A servo motor's rear bearing fixes the shaft lengthwise, and the encoder's reading gap depends on it. This part keeps the bearing's outer ring hard against its shoulder.

- Bearing: 28 mm outside. The outer ring's flat face runs from 23.6 mm outward; the inner ring turns and is 17.1 mm across.
- The ring stands 0.2 mm proud of its housing, less up to 0.16 mm for a narrow ring and tolerances
- Housing: three M2 threads, 17 mm from the axis, at 45°, 165° and 285°
- Free depth in front of the bearing's face: 2.3 mm, screw heads included
- Three live wires pass between 72° and 96°, no nearer than 18.7 mm to the axis
- Shaft thrust of 74 N either way, with vibration; up to 95 °C
- 100,000 a year

The plate must press on the outer ring only, and all of it must fit in 2.3 mm. A flat stamping in S355, 2 mm thick and zinc plated, does that.

Its 24 mm bore leaves a band about 1.7 mm wide on the outer ring and stays well clear of the inner one. The plate lies flat on the ring, so the gap to the housing stays open, by 0.04 mm even with the narrowest ring. The screws' force therefore always reaches the bearing.

The outline is a 33 mm disc with three 7 mm ears for the screws. Between the ears it keeps 2.2 mm from the wires. A full disc out to the ears' radius of 20.5 mm would hit them. All six corners between ears and disc are rounded to 2 mm, because the ears bend and a sharp corner at a root would concentrate the stress there. That includes the one at 177°, which lies only 0.9 mm from the X axis: a program that rounds only corners more than 1 mm from it would leave this one sharp.

As the gap stays open, the screws bend the ears on a 4 mm lever: 100 N each gives 400 / 4.7 = 85 MPa and holds four times the thrust. That takes only about 0.04 N·m on each screw above the drag of its thread, which is too little to set surely, as the drag varies. The screws must be tightened to 0.1 N·m above the drag: 250 N each gives 1000 / 4.7 = 213 MPa and holds ten times the thrust. The steel's 355 MPa is reached at about 0.17 N·m; an M2's usual 0.3 N·m would pull some 750 N, and at 640 MPa the ears would stay bent. The holes are countersunk, so the heads lie flush.

The model, in CadQuery:

```python
"""Bearing plate. z = 0 is its front face, with the screw heads; the face at z = PLATE_T lies on the bearing."""

import math
import cadquery as cq

PLATE_D, PLATE_BORE, PLATE_T, PLATE_SCREW_R, PLATE_EAR = 33, 24, 2, 17, 7  # it clamps the rear bearing's outer ring
PLATE_ANGLES = (45, 165, 285)
PLATE_SINK = 4.5
BOARD_HOLE = 2.2


def polar(r, angle):
    return r * math.cos(math.radians(angle)), r * math.sin(math.radians(angle))


PLATE_SCREWS = [polar(PLATE_SCREW_R, a) for a in PLATE_ANGLES]


def from_front(places):
    """Holes on the front face run toward the rear; its workplane has y reversed, so x and y stay those of the piece."""
    return [(x, -y) for x, y in places]


def is_ear_root(edge):
    c = edge.Center()
    return abs(math.hypot(c.x, c.y) - PLATE_D / 2) < 0.01 and abs(c.y) > 0.5


plate = (
    cq.Workplane("XY")
    .circle(PLATE_D / 2)
    .extrude(PLATE_T)
    .pushPoints(PLATE_SCREWS)
    .circle(PLATE_EAR / 2)
    .extrude(PLATE_T)
)
# all six corners at the ears' roots, the nearest to the X axis at Y = 0.9, but not the disc's seam at Y = 0
plate = plate.edges("|Z").filter(is_ear_root).fillet(2)

result = (
    plate.faces("<Z")
    .workplane(origin=(0, 0, 0))
    .hole(PLATE_BORE)
    .pushPoints(from_front(PLATE_SCREWS))
    .cskHole(BOARD_HOLE, PLATE_SINK, 90)
)
```
